A 16 mm piston with strong magnets on it is dragged against one side of its stainless tube by about 35 N. Two guide rings, one near each end, must take that and keep the magnets from touching.

The tube's bore is 16.0, polished and greased. The magnets are 15.4 across. Each guide ring lies in a groove in an aluminium piece of 15.6 diameter; the groove's floor is 14.0 and its width 4.0. The groove is closed on both sides, so the ring has to get over the 15.6 edge. Speed is up to 400 mm/s, temperature -20 to 70 C. 6,000 rings a year.

Each ring carries half of 35 N on 15.92 × 3.8 mm, about 0.3 MPa. Acetal takes that easily and runs well on polished stainless.

Its wall decides how near the magnets come to the tube. With a bore of 14.0 on the groove's floor and 15.92 outside, the piston can shift only 0.04 mm, of the 0.3 that the magnets have. I therefore turn inside and outside in one holding, which keeps the wall even. The width of 3.8 leaves 0.2 of play in the groove.

A 1 mm slit lets the ring spring over the 15.6 edge. Opened that far, the 0.96 wall is strained by 0.48 × (1/7.48 - 1/8.28) = 0.6%, and it closes again. The slit also takes up growth: about 0.26 mm round the ring between 20 and 70 C.

The part in FreeCAD (millimetres):

```python
"""Piston wear ring."""

import FreeCAD as App
import Part
from FreeCAD import Vector

BORE = 16
RUNNING_PLAY = 0.08
WEAR_GROOVE_D = 14
WEAR_RING_OD, WEAR_RING_W, WEAR_RING_GAP = BORE - RUNNING_PLAY, 3.8, 1

ring = Part.makeCylinder(WEAR_RING_OD / 2, WEAR_RING_W)
bore = Part.makeCylinder(WEAR_GROOVE_D / 2, WEAR_RING_W + 2, Vector(0, 0, -1))
gap = Part.makeBox(BORE, WEAR_RING_GAP, WEAR_RING_W + 2, Vector(0, -WEAR_RING_GAP / 2, -1))
ring = ring.cut(bore).cut(gap).removeSplitter()

result = ring
Part.show(result)
```
